Four of these per aircraft, 2,400 a year, seat the liquid tank of a spray drone on its load cells; full, with its pumps, the tank weighs about 28 kg, and a hard landing doubles that. Measured from the centre of a cell's top face, which is 32 mm long and 22 wide, there are two M3 threads 10 mm to either side along the cell, the tank's ledge lies 3 mm above, and an M5 thread in the tank's side faces outward, its face 12.5 mm out and its axis 21 mm up. The seats slope by 14° along the cell's length, the plastic tank varies by a millimetre or two in that direction, and everything gets wet with crop chemicals.

An angle does this job: a foot under the tank's ledge and an upstand outside its threaded boss. I cut it from 3 mm sheet and bend it once. Aluminium 5052-H32 takes the 3 mm inside radius, where a hard 6061-T6 sheet would risk cracking.

The load of 28 × 9.81 × 2 / 4 = 137 N goes straight down through the foot into the cell. The two M3 screws are countersunk, so that the tank sits flat over their heads. The upstand has a slot 9 mm long and 5.5 high. It lets the M5 screw shift 2 mm either way along the slope, which takes up the tank's variation. Once tightened, the screw has to hold only about 33 N of downhill pull by friction. The upstand's top corners are rounded to 8 mm, and the piece is tumbled and anodised.

CAD program (OpenSCAD, mm):

```openscad
// Tank saddle. The tank stands on its foot and is bolted to its upstand; y runs outward.

$fn = 96;
eps = 0.01;

CLEAR_M3 = 3.4;  // ISO 273 medium
CLEAR_M5 = 5.5;
SINK_M3 = 6.72;  // head of ISO 10642

RAIL_OUT = 140;
RAIL_W = 25;
LOAD_CELL = [50, 22, 6];
// on each load cell a saddle is bolted to the tank's side
SADDLE_L = 32;
SADDLE_T = 3;
SADDLE_H = 25;
SADDLE_SLOT = 9;
SADDLE_SCREWS = [[-10, 0], [10, 0]];
SADDLE_R = 8;  // upper corners of the upstand
TANK_SIDE = 137;
BOSS_T = 3;
BOSS_H = 18;
SADDLE_Y = TANK_SIDE + BOSS_T - RAIL_OUT + RAIL_W / 2;

t = SADDLE_T;
y = SADDLE_Y;
top = SADDLE_T + SADDLE_H;

function arc(centre, r, from, to, steps = 24) =
    [for (i = [0:steps]) let (a = from + (to - from) * i / steps) centre + r * [cos(a), sin(a)]];

// Foot, bend and upstand, seen along x.
module angle_profile() {
    bend = [y - t, 2 * t];
    polygon(concat(
        [[-LOAD_CELL[1] / 2, 0]],
        arc(bend, 2 * t, -90, 0),
        [[y + t, top], [y, top]],
        arc(bend, t, 0, -90),
        [[-LOAD_CELL[1] / 2, t]]
    ));
}

// Width of the saddle with its rounded upper corners, seen along y.
module front_profile() {
    hull() {
        translate([-SADDLE_L / 2, -1])
            square([SADDLE_L, 2]);
        for (side = [-1, 1])
            translate([side * (SADDLE_L / 2 - SADDLE_R), top - SADDLE_R])
                circle(SADDLE_R);
    }
}

module saddle_slot(middle) {
    r = CLEAR_M5 / 2 - 0.01;
    translate([0, 30, middle])
        rotate([90, 0, 0])
            linear_extrude(30)
                offset(r = r)
                    square([SADDLE_SLOT - 2 * r, CLEAR_M5 - 2 * r], center = true);
}

// Countersunk screw hole, going down from the origin.
module saddle_hole() {
    sink = (SINK_M3 - CLEAR_M3) / 2;
    rotate_extrude()
        polygon([
            [0, -t - 2],
            [CLEAR_M3 / 2, -t - 2],
            [CLEAR_M3 / 2, -sink],
            [SINK_M3 / 2 + eps, eps],
            [0, eps]
        ]);
}

difference() {
    intersection() {
        rotate([90, 0, 90])
            linear_extrude(SADDLE_L, center = true)
                angle_profile();
        rotate([90, 0, 0])
            linear_extrude(60, center = true)
                front_profile();
    }
    saddle_slot(t + BOSS_H);
    for (p = SADDLE_SCREWS)
        translate([p[0], p[1], t])
            saddle_hole();
}
```
